A fork on a pallet truck rises on scissors, and this block is the fixed foot of one. It holds a 16 mm cross pin, from which everything here is measured. A steel floor 6.35 mm thick lies 16.15 mm below; it may be cut, but nothing may show beneath it. Two links swing on the pin, with 36.8 mm between their bush flanges. Under its full load the lift pushes the pin towards the fork's tip with up to 13.4 kN and down with 1.4 kN. On the heel side, the scissor's middle sleeve sweeps past at a radius of 63 mm, and a sliding pin comes to 61.8 mm. Lowered, the fork must rest here by a 24 mm round spacer, 31.15 mm straight above the pin. 800 a year.

The push along the floor is too much to leave to screws in clearance holes. A tenon 36 wide, 18 long and 6 deep drops into a slot in the floor and bears on its end: 13.4 kN / 216 mm² = 62 MPa. It stays 0.35 mm inside the floor's underside.

The push acts above the floor and tips the block, so its body reaches 57 mm back towards the heel. There four M6 screws from below hold it down; the rear pair takes about 1.3 kN each. The upper corner lies 60 mm from the pin and clears the sweeping sleeve by 3.

The top is 19.15 mm above the pin, exactly where the spacer comes to rest. The block is 36 wide, which leaves the links 0.8 mm of play.

It is milled from sawn C45, and the pin's bore is reamed in a jig. A threaded hole from the top takes a set screw that keeps the pin.

The part in CadQuery (millimetres):

```python
"""Pivot block."""

import cadquery as cq

FORK_T = 6.35
FLOOR_T = 6.35
LEAD_IN = 0.5
PITCH = {3: 0.5, 4: 0.7, 5: 0.8, 6: 1, 8: 1.25, 18: 1}  # coarse, but for M18 x 1
FORK_Z = 92
LEG_BOTTOM = 17
LEG_FLOOR = LEG_BOTTOM + FLOOR_T
PIN_D = 16
ROLLER_D = 30
CORE_W = 36
FOOT_Z, HEAD_Z = 39.5, FORK_Z - FORK_T - ROLLER_D / 2
SPACER_D = 24
BLOCK_FROM, BLOCK_TO, TENON, TENON_H, BLOCK_SCREWS = -57, 14, (-14, 4), 6, [(x, y) for x in (-10, 10) for y in (-49, -26)]
BLOCK_TOP = HEAD_Z - SPACER_D / 2 - FOOT_Z


def block(x0, x1, y0, y1, z0, z1):
    return cq.Workplane("XY", origin=(x0, y0, z0)).box(x1 - x0, y1 - y0, z1 - z0, centered=False)


def tapped(body, d, depth, z, places):
    """A blind thread, with its core hole two pitches deeper."""
    start = cq.Workplane("XY", origin=(0, 0, z))
    return (
        body.copyWorkplane(start).pushPoints(places).circle(d / 2).cutBlind(depth)
        .copyWorkplane(start).pushPoints(places).circle((d - PITCH[d]) / 2).cutBlind(depth + 2 * PITCH[d])
    )


def reamed(body, d):
    """An H7 bore with a lead-in at each mouth."""
    return (
        body.faces(">X").workplane(origin=(0, 0, 0)).hole(d)
        .faces("<X or >X").edges("%CIRCLE").chamfer(LEAD_IN)
    )


foot = LEG_FLOOR - FOOT_Z
# the lowered fork rests on it by its lug spacer
pivot = block(-CORE_W / 2, CORE_W / 2, BLOCK_FROM, BLOCK_TO, foot, BLOCK_TOP)
pivot = pivot.union(block(-CORE_W / 2, CORE_W / 2, *TENON, foot - TENON_H, foot))
pivot = reamed(pivot, PIN_D)
pivot = tapped(pivot, 6, 12, foot, BLOCK_SCREWS)
pivot = pivot.cut(cq.Workplane("XY").circle(6 / 2).extrude(BLOCK_TOP))

result = pivot
```
